Along a warehouse robot's sides, short stretches between the safety bumpers and the wheels would show a painted steel rail. This part covers one of them; each robot has four, so 1200 are needed a year.

Datum: the outer face of a flat steel rail that the part is bonded to.

- The rail is 15 mm high. The stretch is 113 mm long, from the bumper's cut end to the rail's end beside a wheel.
- The painted cover above has its lower edge 10 mm out from the datum and 3.5 mm above the rail. The part must not stand out beyond it.
- It has no switch and need not sense contact.
- It rubs along rack legs and door frames and should give a little.
- Dust, floor cleaner, 5 to 40 °C.

The section is the same all along, so the skirt is cut from an extruded rubber profile. EPDM stands up to cleaners and rubbing, and the die is a small cost over 1200 pieces a year.

The profile is 15 mm high, to bond over the rail's whole height, and 10 mm deep, so it ends flush with the cover's lower edge. The two long outer edges are rounded by 3 mm, so that nothing catches on them from above or below.

They don't help against a rack leg, which stands upright and slides along the skirt. If it bends the cover's edge in beside the wheel, it meets the skirt's end there. Cut square, that end would be a step 10 mm deep, which the leg could catch and peel. So it is cut at 45° through the whole depth, which leaves the back 111 mm long and the front 101 mm.

A slot-shaped hollow, 9 × 4 mm, runs through the middle. It leaves 3 mm walls that give when something presses on them, and it saves rubber. The back stays flat for the adhesive.

Each piece is 111 mm long. That leaves 1 mm at each end, so it neither pushes on the bumper nor sticks out past the rail. The profile is symmetrical top to bottom, so one piece fits all four places: two of them take it upside down, which brings the slanted end to the wheel.

CAD program (OpenSCAD, mm):

```openscad
// Side skirt.

$fn = 96;

BUMPER_H = 15;
BUMPER_T = 15;
BUMPER_X = 205;
SKIRT_X = 92;
BUMPER_LEAD = 5;
SKIRT_T = BUMPER_T - BUMPER_LEAD;

fillet_r = 3;
slot_l = BUMPER_H - 6;
slot_w = SKIRT_T - 6;
half = (BUMPER_X - SKIRT_X) / 2 - 1;
eps = 1;

module skirt_section() {
    difference() {
        hull() {
            square([SKIRT_T - fillet_r, BUMPER_H]);
            for (y = [fillet_r, BUMPER_H - fillet_r])
                translate([SKIRT_T - fillet_r, y])
                    circle(r = fillet_r);
        }
        translate([SKIRT_T / 2, BUMPER_H / 2])
            hull()
                for (s = [-1, 1])
                    translate([0, s * (slot_l - slot_w) / 2])
                        circle(d = slot_w);
    }
}

difference() {
    translate([-half - eps, 0, 0])
        rotate([90, 0, 90])
            linear_extrude(height = 2 * half + eps)
                skirt_section();
    // The end beside the wheel is cut at 45 degrees, so that a rack leg slides over it
    translate([-half, 0, -eps])
        linear_extrude(height = BUMPER_H + 2 * eps)
            polygon([
                [-2 * eps, -2 * eps],
                [SKIRT_T + eps, SKIRT_T + eps],
                [-2 * eps, SKIRT_T + eps]
            ]);
}
```
